In a wafer robot's arm this toothed pulley stands still while the first link turns round it, so that an HTD 5M belt, 9 mm wide, turns the elbow's 36-tooth pulley twice as far as the link. Measured from the link's underside, the belt runs at 39 to 48 mm in a covered bay, 120 mm across and from 36 to 50 mm high, with a 25 mm bore through the link below it; under the link come the turning motor hub (top at 0, bore 16.2 mm, with a magnetic-fluid seal that runs on the post as its 16 mm shaft and parts the vacuum from the room's air below), the motor's 18 mm bore, and a blind 16 mm hole in the fixed aluminium turret, from −66 to −78 mm. The motor's peak torque of 28 N·m comes back through the pulley, which works in vacuum down to 1 Pa or in filtered air; 120 are needed a year.

The elbow must turn twice as far as the link, so this pulley has 72 teeth against 36. That makes it 113.45 across the tips; with the belt's back on it measures 116.9, inside the bay's 120.

Pulley and post are turned in one piece from 17-4PH bar, so no joint between them can slip. The motor's magnetic-fluid seal holds only on a shaft that carries its field: 304 is hardly magnetic, but 17-4PH is a magnetic stainless steel. The bar is bought aged to H1025, so nothing has to be hardened after turning. The rim has no flanges, and a wire can cut the teeth straight through. It is 11 wide for the 9 belt and stays 2 off the bay's floor and 1 off its cover.

The post's foot is 16.04 across and is pressed into the turret's 16 hole, with a chamfer of 1 to lead it in. At peak torque the belt pulls with 28 / 0.0573 = 490 N, 109.5 above that hole and 39 above the middle of a steady bearing in the link: 490 · 0.039 = 19.1 N·m on 402 mm³ gives at most 48 MPa of bending. The 28 N·m also twist the post, with 28,000 / (2 · 402) = 35 MPa of shear; together that counts as √(48² + 3 · 35²) = 77 MPa, without the belt's pre-tension. Steel also bends a third as much as aluminium here.

Above the hub the post thickens to 20 for that bearing, and above the bearing to 24, as much as the link's bore allows. The 20 seat begins 1 above the turning hub, so the two don't rub, and the 24 neck begins 1 above the bearing, so it doesn't press on the inner ring.

Without the bearing, the post would rub inside the hub's bore. The gap there is (16.2 − 16.04) / 2 = 0.08, and at peak torque a post held by its foot alone bends by 490 · 66² · (3 · 109.5 − 66) / (6 · 197,000 · 3,249) = 0.15 at the hub's top. So the link's designer is asked for a stainless ball bearing 6804 (20 x 32 x 7) with vacuum grease, from 1 to 8 mm, pressed from below into a seat 32 across and 8 deep. The post slides into it with a 20 g5 seat, since a tight one would push the bearing down onto the hub; as the link only swings to and fro, the ring hardly creeps on it.

With the bearing, the post bows in the hub by at most 490 · 39 · 70.5² / (27 · 197,000 · 3,249) = 0.006, and the play of bearing and seat adds up to 0.02, so it stays clear. The bearing takes 490 · (1 + 3 · 39 / (2 · 70.5)) = 900 N, under half of what it bears at rest.

The model, in FreeCAD:

```python
"""Shoulder pulley. Here z = 0 is the floor of the belt's bay, 36 above the link's underside."""

import math
import FreeCAD as App
import Part
from FreeCAD import Vector


def sin(angle):
    return math.sin(math.radians(angle))


def cos(angle):
    return math.cos(math.radians(angle))


def swung(point, angle):
    """A point of the plan, turned about the origin."""
    return (point[0] * cos(angle) - point[1] * sin(angle), point[0] * sin(angle) + point[1] * cos(angle))


SERVO_DEPTH = 52
SERVO_TOP = 13
UPPER_FLOOR = 36
BELT_PITCH = 5
BELT_LINE = 0.57
BELT_Z = 3
BELT_W = 9
TOOTH_D = 3.2
TOOTH_DEPTH = 2.2
TOOTH_FLARE, TOOTH_TIP_R = 6, 0.5  # the HTD 5M groove: a round root, flanks that open outward, and round tips, 4.2 across the mouth
BIG_TEETH = 72
BIG_PULLEY = round(BIG_TEETH * BELT_PITCH / math.pi - 2 * BELT_LINE, 2)
PULLEY_TOP = BELT_Z + BELT_W + 1
POST_D = 16  # the magnetic-fluid seal's shaft, so the steel must be magnetic: 17-4PH
POST_TIGHT = 0.04
POST_NECK = 24
STEADY_BORE, STEADY_W, STEADY_Z = 20, 7, 1  # bearing 6804 in the link, so far above its underside
STEADY_FIT = -0.012  # g5: the post slides into the bearing
POST_FOOT = SERVO_TOP + SERVO_DEPTH + 13


def outline(points):
    """A face from corners (u, v), or (u, v, radius) where the corner is round."""
    corners, runs = [Vector(p[0], p[1], 0) for p in points], []
    for k, point in enumerate(points):
        here = corners[k]
        back, ahead = (corners[k - 1] - here).normalize(), (corners[(k + 1) % len(points)] - here).normalize()
        radius, half = point[2] if len(point) > 2 else 0, back.getAngle(ahead) / 2
        if radius:
            reach = radius * math.cos(half) / math.sin(half)
            middle = here + (back + ahead).normalize() * (radius / math.sin(half) - radius)
            runs.append([here + back * reach, middle, here + ahead * reach])
        else:
            runs.append([here])
    edges = []
    for before, run in zip(runs[-1:] + runs, runs):
        if (run[0] - before[-1]).Length > 1e-6:
            edges.append(Part.LineSegment(before[-1], run[0]).toShape())
        if len(run) > 1:
            edges.append(Part.Arc(*run).toShape())
    return Part.Face(Part.Wire(edges))


def prism(points, start, end):
    """The outline, extruded from start to end."""
    face = outline(points)
    face.translate(Vector(0, 0, start))
    return face.extrude(Vector(0, 0, end - start))


def rounds(d, start, end):
    """A cylinder from start to end along the z axis of the origin."""
    return Part.makeCylinder(d / 2, end - start, Vector(0, 0, start))


def toothed_outline(d, count):
    """Each groove is a narrow vee, rounded at its root and at both tips."""
    apex = d / 2 - TOOTH_DEPTH + TOOTH_D / 2 * (1 - 1 / sin(TOOTH_FLARE))
    flank = math.sqrt(d * d / 4 - (apex * sin(TOOTH_FLARE)) ** 2) - apex * cos(TOOTH_FLARE)
    x, y = swung((flank, 0), TOOTH_FLARE)
    vee = [(apex + x, -y, TOOTH_TIP_R), (apex, 0, TOOTH_D / 2), (apex + x, y, TOOTH_TIP_R)]
    return [(*swung(corner, 360 * k / count), corner[2]) for k in range(count) for corner in vee]


def shoulder_pulley(riser, *necks):
    """necks: the diameter and the lower end of each step of its post."""
    pulley = prism(toothed_outline(BIG_PULLEY, BIG_TEETH), BELT_Z - 1, PULLEY_TOP)
    for d, z in (*necks, (POST_D + POST_TIGHT, -UPPER_FLOOR - riser - POST_FOOT)):
        pulley = pulley.fuse(rounds(d, z, BELT_Z)).removeSplitter()
    foot = min(pulley.Edges, key=lambda e: e.CenterOfMass.z)
    return pulley.makeChamfer(1, [foot])


result = shoulder_pulley(0, (POST_NECK, STEADY_Z + STEADY_W + 1 - UPPER_FLOOR), (STEADY_BORE + STEADY_FIT, STEADY_Z - UPPER_FLOOR))
Part.show(result)
```
